- Closes the rear of a servo motor, carries its rear bearing and holds its resolver. 3,000 a year.
- Datum: the housing's end face; depths run into the motor.
- Housing: bore 70 H7, 7 mm deep. Four M5 threads on an 88 mm circle, 22° either side of the x-axis. The seat, which is the datum, is sunk 0.5 mm into the cast end. It is 81 mm across, with 13 mm wide lobes at the threads and sharp corners between.
- Bearing: 40 mm outside, at 15 to 27 mm depth, free to slide. A 39 mm wave spring behind it works in 3 mm of room.
- Resolver: flange 37 mm across and 4 mm thick, front face at 7 mm depth. It is turned for setting, then held by three 8 mm clamps, M3, on a 45 mm circle at 30°, 150° and 270°.
- Cap: lip 54.6 mm, 2 mm long; gasket 69 mm; three M3 at the same angles on a 62 mm circle.
- Bearing load 420 N; dust and splashes outside.

One part has to line up bearing, resolver and housing, so I make it a single A380 die casting. Spigot and bearing seat are turned in one chucking, and the resolver's seat is turned from the spigot.

- The spigot is 69.95 mm. A groove 1.2 mm deep squeezes a 1.5 mm O-ring by 20%.
- The bearing sits in a 40 H6 bore, so the spring can move it. The tube round it is 51 mm outside, a 5.5 mm wall.
- A 5 mm web separates spring and resolver. It gives each a shoulder, and the shaft passes through its 30 mm hole.
- The resolver's well is 55 mm across, which also centres the cap's lip. Its floor is sunk 0.5 mm between ledge and resolver, so each clamp bears only at its two ends.
- The flange is 4 mm thick, with 12 mm ears for the M5 screws. The blends beside the ears are only 1 mm, which clears the eight corners of the housing's seat by 0.3 mm. Blends of 3 mm would overlap them by 0.2 mm, and the flange would not seat.
- A low cast rim with a 70 mm bore centres the gasket.

The part in CadQuery (millimetres):

```python
"""Rear shield. z = 0 is the motor's front mounting face; the housing's end face lies at z = -134 (REAR), and depths run toward +z."""

from math import atan2, cos, degrees, radians, sin, sqrt, tan
import cadquery as cq

STOCK = 0.5  # on cast faces that are machined
LEAD_IN = 0.5
CLEAR = {3: 3.4, 4: 4.5, 5: 5.5, 8: 9}
PITCH = {3: 0.5, 4: 0.7, 5: 0.8, 8: 1.25}
REAR = -134
REAR_WALL = 7
SPIGOT_PLAY = 0.05
CORD_GROOVE_W = 2
CORD_GROOVE_H = 1.2
REAR_D = 40
REAR_W = 12
REAR_Z = -119
WAVE_H = 3
SHIELD_D, SHIELD_T, SHIELD_SPIGOT, SHIELD_PCD, SHIELD_ANGLE, SHIELD_EAR = 80, 4, 70, 88, 22, 12
SHIELD_BLEND = 1  # beside the ears, small enough to clear the sharp corners of the housing's seat
SHIELD_RIM_D, SHIELD_RIM_BORE = 77, 70  # a cast rim between the screws' seats and the gasket's, which centres the gasket
TUBE_D, WEB_BORE, WELL_D, WELL_H = 51, 30, 55, 7
RESOLVER_PILOT = 37
RESOLVER_PILOT_H = 4
CLAMP_PCD = 45
LEDGE_D, CLAMP_RELIEF = 51, 0.5  # each clamp bridges from the ledge to the resolver's flange
SHIELD_Z, DECK_Z = REAR - SHIELD_T, REAR + REAR_WALL
WELL_Z, WAVE_Z, TUBE_END = SHIELD_Z + WELL_H, REAR_Z - WAVE_H, REAR_Z + REAR_W + 1
CAP_PCD = 62


def polar(radius, angle):
    return radius * cos(radians(angle)), radius * sin(radians(angle))


def circle_of(pcd, count, first=0):
    return [polar(pcd / 2, first + k * 360 / count) for k in range(count)]


def corners_of(angle):
    """Four directions, mirrored about both axes."""
    return [angle, 180 - angle, 180 + angle, 360 - angle]


def lean(height, angle):
    return height * tan(radians(angle))


SHIELD_HOLES = [polar(SHIELD_PCD / 2, a) for a in corners_of(SHIELD_ANGLE)]
CLAMP_HOLES = circle_of(CLAMP_PCD, 3, 30)
CAP_HOLES = circle_of(CAP_PCD, 3, 30)


def turned(points):
    """A half section through (radius, height), revolved about the motor's axis."""
    return cq.Workplane("XZ").polyline(points).close().revolve(360, (0, 0, 0), (0, 1, 0))


def eared(z, inset):
    """The outline of a disc with its ears blended in, drawn in by the draft's inset."""
    disc, ear, blend = SHIELD_D / 2 - inset, SHIELD_EAR / 2 - inset, SHIELD_BLEND + inset

    # the blend's centre, along and across the ear
    across = ear + blend
    along = sqrt((disc + blend) ** 2 - across**2)
    share = disc / (disc + blend)
    dx, dy = polar(blend, (450 + degrees(atan2(across, along))) / 2)

    def at(angle, x, y):
        c, s = cos(radians(angle)), sin(radians(angle))
        return x * c - y * s, x * s + y * c

    ears = corners_of(SHIELD_ANGLE)
    wire = cq.Workplane("XY", origin=(0, 0, z)).moveTo(*at(ears[0], along * share, -across * share))
    for a, following, between in zip(ears, ears[1:] + ears[:1], (90, 180, 270, 0)):
        wire = (
            wire.threePointArc(at(a, along + dx, -across - dy), at(a, along, -ear))
            .lineTo(*at(a, SHIELD_PCD / 2, -ear))
            .threePointArc(at(a, SHIELD_PCD / 2 + ear, 0), at(a, SHIELD_PCD / 2, ear))
            .lineTo(*at(a, along, ear))
            .threePointArc(at(a, along + dx, across + dy), at(a, along * share, across * share))
            .threePointArc(polar(disc, between), at(following, along * share, -across * share))
        )
    return wire.close().val()


def tapped(size, length):
    """The metal that drill and tap take away, from a mouth at the origin toward +z."""
    major, core, depth = size / 2, (size - PITCH[size]) / 2, length + 3 * PITCH[size]
    return turned([(0, -0.5), (major, -0.5), (major, length), (core, length), (core, depth), (0, depth + lean(core, 31))])


SPIGOT_R = (SHIELD_SPIGOT - SPIGOT_PLAY) / 2
GROOVE_R = SHIELD_SPIGOT / 2 - CORD_GROOVE_H
SHIELD_CORD_Z = (REAR + DECK_Z) / 2
REAR_SEAT = [(REAR_D / 2 + LEAD_IN, TUBE_END), (REAR_D / 2, TUBE_END - LEAD_IN), (REAR_D / 2, WAVE_Z), (WEB_BORE / 2 - 1, WAVE_Z)]
RESOLVER_SEAT = [(SHIELD_RIM_BORE / 2, SHIELD_Z - STOCK), (SHIELD_RIM_BORE / 2, SHIELD_Z), (WELL_D / 2 + LEAD_IN, SHIELD_Z), (WELL_D / 2, SHIELD_Z + LEAD_IN), (WELL_D / 2, WELL_Z), (LEDGE_D / 2, WELL_Z),
                 (LEDGE_D / 2 - CLAMP_RELIEF, WELL_Z + CLAMP_RELIEF), (RESOLVER_PILOT / 2 + LEAD_IN, WELL_Z + CLAMP_RELIEF), (RESOLVER_PILOT / 2, WELL_Z + CLAMP_RELIEF + LEAD_IN),
                 (RESOLVER_PILOT / 2, WELL_Z + RESOLVER_PILOT_H), (WEB_BORE / 2 - 1, WELL_Z + RESOLVER_PILOT_H)]

# The flange with its ears, drafted 2 degrees from the parting face
flange = cq.Workplane(obj=cq.Solid.makeLoft([eared(REAR, lean(STOCK, 2)), eared(SHIELD_Z, lean(SHIELD_T + STOCK, 2))], True))

# The rim, the spigot with its O-ring groove, and the bearing's tube
body = turned([
    (0, SHIELD_Z - STOCK),
    (SHIELD_RIM_D / 2, SHIELD_Z - STOCK),
    (SHIELD_RIM_D / 2, REAR),
    (SPIGOT_R, REAR),
    (SPIGOT_R, SHIELD_CORD_Z - CORD_GROOVE_W / 2),
    (GROOVE_R, SHIELD_CORD_Z - CORD_GROOVE_W / 2),
    (GROOVE_R, SHIELD_CORD_Z + CORD_GROOVE_W / 2),
    (SPIGOT_R, SHIELD_CORD_Z + CORD_GROOVE_W / 2),
    (SPIGOT_R, DECK_Z - LEAD_IN),
    (SPIGOT_R - LEAD_IN, DECK_Z),
    (TUBE_D / 2 + 0.7, DECK_Z),
    (TUBE_D / 2, TUBE_END),
    (0, TUBE_END),
])
body = body.edges().filter(lambda e: e.geomType() == "CIRCLE" and abs(e.radius() - TUBE_D / 2 - 0.7) < 0.01).fillet(2)

shield = flange.union(body)

# The cored bore through the web
pilot = WELL_Z + RESOLVER_PILOT_H - STOCK
shield = shield.cut(turned([(0, WAVE_Z + STOCK), (WEB_BORE / 2 + 0.4, WAVE_Z + STOCK), (WEB_BORE / 2, pilot), (0, pilot)]))

for seat in (REAR_SEAT, RESOLVER_SEAT):
    shield = shield.cut(turned([(0, seat[0][1]), *seat, (0, seat[-1][1])]))

shield = shield.cut(
    cq.Workplane("XY", origin=(0, 0, REAR)).pushPoints(SHIELD_HOLES).circle(CLEAR[5] / 2).extrude(-(SHIELD_T + 1))
)

for places, start, length in ((CLAMP_HOLES, WELL_Z + CLAMP_RELIEF, 5.5), (CAP_HOLES, SHIELD_Z, 6.5)):
    for x, y in places:
        shield = shield.cut(tapped(3, length).translate((x, y, start)))

result = shield
```
